Over the left track of a small mower, a deck carries the battery, electrics and a hood post. With x from the machine's middle, y back from the front wall and heights from the ground, it joins the chassis wall at x 327 and the end walls at y 0 and 1,104. Its top lies 377.5 high at the front and rises by 0.135 per mm; track lugs pass below, 301 high at the front and 406 at y 912. It holds, with screws spaced along the slope, the post (437, 696; M8 at ±36), the strap of an 11.5 kg battery (420, 924; M8 at ±160), an isolator (490, 532; M5 at ±30), two fuses (420, 384 and 492, 764; M5 at ±40) and an M12 vent (365, 664). A side panel, inside face at x 523 but tapering to 450 at the front, takes an M6 screw at y 683, 453 high. Shocks reach 3 g; 60 a year.

Everything stands on one sloping plane, so the deck is one sheet of 3 mm S235, laser-cut with all its holes and folded once. It is welded to the chassis wall and lies between the end walls. It stops 1 mm short of each: with only 0.05 mm of play in 1,104 mm, less than cutting and welding can hold, it might not go in.

The outer edge would be free, so I fold a 27 mm rim down along it. The rim stiffens the edge and stays about 57 mm above the track's lugs at its lowest end. It also gives the side panel an upright face at x 523, with an 8.7 mm hole for an M6 clinch nut. Toward the front the edge is cut back obliquely to follow the panel, and there is no rim there.

The battery is the heaviest piece on it. At 3 g it presses with 340 N, 93 mm outside the wall. Over 300 mm of deck that gives 31.5 Nm on a modulus of 450 mm³, or 70 MPa, even without the rim's help.

The model, in CadQuery:

```python
"""Left deck. The front wall's rear face, the brief's y = 0, is at y = 136 here; x and z are the brief's."""

from math import atan, cos, radians, sin
import cadquery as cq

CLEAR = {3: 3.4, 5: 5.5, 6: 6.6, 8: 9, 10: 11, 12: 13.5, 14: 15.5, 16: 17.5}  # ISO 273 clearance holes
CLINCH_HOLE = 8.7
TUB_X = 327
FRONT_Y, REAR_Y = 126, 1240  # front faces of the two end walls
FRONT_T = 10  # the front wall's thickness
FRONT_BACK = FRONT_Y + FRONT_T
DECK_Z, DECK_RISE, DECK_T = 377.5, 0.135, 3  # the decks follow the upper run of the tracks
DECK_ANGLE = atan(DECK_RISE)
END_PLAY = 1  # at each end wall, for what cutting and welding can't hold
SKIN = 2
CAP_FRONT = (815, 833)
PANEL_X = 525
PANEL_NOSE_X = 452
PANEL_KNEE = 507
PANEL_SILL_SCREW = (819, 453)
BAR = 30
POST_X = 437
FOOT_BOLTS = 36
VENT_OUTLET = (365, 800)
BATTERY_AT = (420, 1060)
STRAP_BOLTS = 160
ISOLATOR_AT, ISOLATOR_BOLTS = (490, 668), 30
FUSE_AT, CHARGE_FUSE_AT, FUSE_BOLTS = (420, 520), (492, 900), 40
BEND_R = 3  # inside radius
FLANGE = 27


def pair(v):
    return [(0, v), (0, -v)]


def deck_z(y):
    return DECK_Z + DECK_RISE * (y - FRONT_BACK)


def deck(x, y):
    """The top of a deck at (x, y)."""
    return cq.Plane(origin=(x, y, deck_z(y)), xDir=(1, 0, 0), normal=(0, -DECK_RISE, 1))


BAR_Y = CAP_FRONT[0] + SKIN + BAR / 2

# (diameter, x, y, offsets along the deck) of what is screwed to the deck
DECK_HOLES = [
    (CLEAR[8], POST_X, BAR_Y, pair(FOOT_BOLTS)),
    (CLEAR[8], *BATTERY_AT, pair(STRAP_BOLTS)),
    (CLEAR[5], *ISOLATOR_AT, pair(ISOLATOR_BOLTS)),
    (CLEAR[5], *FUSE_AT, pair(FUSE_BOLTS)),
    (CLEAR[5], *CHARGE_FUSE_AT, pair(FUSE_BOLTS)),
    (CLEAR[12], *VENT_OUTLET, [(0, 0)]),
]

y0, edge, knee = FRONT_BACK + END_PLAY, PANEL_X - SKIN, PANEL_KNEE + 10
end = REAR_Y - END_PLAY - DECK_T * sin(DECK_ANGLE)
nose_x = PANEL_NOSE_X - 7
outer_r = BEND_R + DECK_T
bend_x = edge - outer_r  # where the flat of the deck ends and the bend begins

# Sloping plate
corner_y = y0 + (knee + 12 - y0) * (bend_x - nose_x) / (edge - nose_x)
outline = [(TUB_X, y0), (nose_x, y0), (bend_x, corner_y), (bend_x, end), (TUB_X, end)]
plate = (
    cq.Workplane(deck(0, FRONT_BACK))
    .polyline([(x, (y - FRONT_BACK) / cos(DECK_ANGLE)) for x, y in outline])
    .close()
    .extrude(-DECK_T)
)

# Flange along the outer edge, with upright ends
flange_y0, flange_y1 = knee + 20, end - 4
drop = outer_r / cos(DECK_ANGLE)
flange = (
    cq.Workplane("YZ", origin=(edge, 0, 0))
    .polyline([
        (flange_y0, deck_z(flange_y0) - drop),
        (flange_y1, deck_z(flange_y1) - drop),
        (flange_y1, deck_z(flange_y1) - FLANGE),
        (flange_y0, deck_z(flange_y0) - FLANGE),
    ])
    .close()
    .extrude(-DECK_T)
)

# Bend between them, its ends square to the slope; the section's y points down into the sheet
bend_y = flange_y0 - outer_r * sin(DECK_ANGLE)
k = sin(radians(45))
bend = (
    cq.Workplane(cq.Plane(origin=(bend_x, bend_y, deck_z(bend_y)), xDir=(1, 0, 0), normal=(0, 1, DECK_RISE)))
    .moveTo(0, 0)
    .threePointArc((outer_r * k, outer_r * (1 - k)), (outer_r, outer_r))
    .lineTo(BEND_R, outer_r)
    .threePointArc((BEND_R * k, outer_r - BEND_R * k), (0, DECK_T))
    .close()
    .extrude((flange_y1 - flange_y0) / cos(DECK_ANGLE))
)

result = plate.union(bend).union(flange)

result = result.cut(
    cq.Workplane("YZ", origin=(edge, 0, 0))
    .center(*PANEL_SILL_SCREW)
    .circle(CLINCH_HOLE / 2)
    .extrude(4, both=True)
)
for d, x, y, offsets in DECK_HOLES:
    result = result.cut(cq.Workplane(deck(x, y)).pushPoints(offsets).circle(d / 2).extrude(10, both=True))
```
